Between the ironworker's slide and its punch we need a link that can be replaced when worn.

Datum is the slide's flat underside at the punch: 50 wide, with 91 of steel above it, which may be tapped. The slide ends 22 from the punch's axis. The punch's top face lies 21 below. The punch has a head 32 across and 8 high, held from beneath by a coupling nut, M36 × 2, 41 across flats. The nut's upper end reaches to 8 below the slide.

Each hole pushes up through the link with 353 kN. On the way back the plate grips the punch, and you should count on a fifth of that as pull. Expect 30 strokes a minute in bursts. Fitters have one 41 mm spanner at this station. Make it for 200 machines a year.

Push and pull both pass the M36 thread's relief and part ways at the collar. The push goes from the punch's head into the end face and out through a collar, 44 across, that seats on the slide. The weakest section is the M36 thread's relief, 33 across: 353,000/855 = 413 N/mm². That calls for quenched and tempered 42CrMo4.

The pull, about 71 kN, hangs on an M27 × 2 stud screwed 30 into the slide. Its relief is 24 across, so it sees 157 N/mm². The corners there have R1, as this load comes back with every hole. The M36 relief takes the same pull, 71,000/855 = 83 N/mm², after each push of 413. Under that swing of 496 sharp corners would soon start a crack, so these have R1 too.

The collar is 6 thick and leaves 2 over the coupling nut. It has two flats 41 apart, for the same spanner as the nut. Everything but the flats is turned, with both threads on one axis.

CAD program (build123d, mm):

```python
"""Punch stem. z = 0 bears on the punch; the slide's underside, the datum, is at z = 21."""

import math
from build123d import *

PITCH = {4: 0.7, 5: 0.8, 6: 1, 8: 1.25, 10: 1.5, 12: 1.75, 16: 2, 20: 2.5, 24: 3, 27: 2, 36: 2, 50: 1.5}
THREAD_RELIEF = {12: (9.4, 4), 16: (13, 4), 20: (16.4, 5), 24: (19.6, 6), 27: (24, 5), 36: (33, 4)}  # DIN 76 diameter, width
STEM_D = 36
STEM_L = 21
STEM_COLLAR = 15
NUT_FLATS = 41
STEM_STUD_D, STEM_STUD_L, STEM_ROOT_R = 27, 30, 1  # M27 x 2 takes the stripping pull; the radius is for the corners of both reliefs
CUT = Mode.SUBTRACT


def outline(points):
    """A face through corners (x, y) or (x, y, radius)."""
    corners = [p[:2] for p in points]
    if sum(a[0] * b[1] - a[1] * b[0] for a, b in zip(corners, corners[1:] + corners[:1])) < 0:
        corners.reverse()
    with BuildSketch() as sketch:
        Polygon(*corners, align=None)
        for x, y, radius in (p for p in points if len(p) == 3):
            fillet(sketch.vertices().sort_by_distance((x, y, 0))[0], radius)
    return sketch.sketch


def oblong(x0, x1, y0, y1, radius=None):
    return outline([(x, y, radius) if radius else (x, y) for x, y in ((x0, y0), (x1, y0), (x1, y1), (x0, y1))])


def layer(face, z0, z1, mode=Mode.ADD, plane=Plane.XY):
    """Extrudes a face from z0 to z1 above a plane."""
    extrude(face.moved(plane.offset(z0).location), amount=z1 - z0, dir=plane.z_dir, mode=mode)


def turned(profile, mode=Mode.ADD, at=Location()):
    """Revolves a profile of (radius, z) or (radius, z, fillet) about z."""
    revolve(outline(profile).moved(at * Plane.XZ.location), Axis.Z.located(at), mode=mode)


def threaded_end(size, shoulder, tip, *corner):
    """Profile of a screw thread from its relief at a shoulder, whose corners may have a radius, to the axis at its chamfered tip."""
    (neck, width), way, edge = THREAD_RELIEF[size], math.copysign(1, tip - shoulder), 0.8 * PITCH[size]
    start = shoulder + way * width
    return [(neck / 2, shoulder, *corner), (neck / 2, start, *corner), (size / 2, start), (size / 2, tip - way * edge), (size / 2 - edge, tip), (0, tip)]


def spanner_flats(flats, z0, z1):
    for side in (-1, 1):
        layer(oblong(side * flats / 2, side * flats, -flats, flats), z0, z1, CUT)


with BuildPart() as stem:
    turned([*reversed(threaded_end(STEM_D, STEM_COLLAR, 0, STEM_ROOT_R)), (22, STEM_COLLAR), (22, STEM_L), *threaded_end(STEM_STUD_D, STEM_L, STEM_L + STEM_STUD_L, STEM_ROOT_R)])
    spanner_flats(NUT_FLATS, STEM_COLLAR, STEM_L)

result = stem.part
```
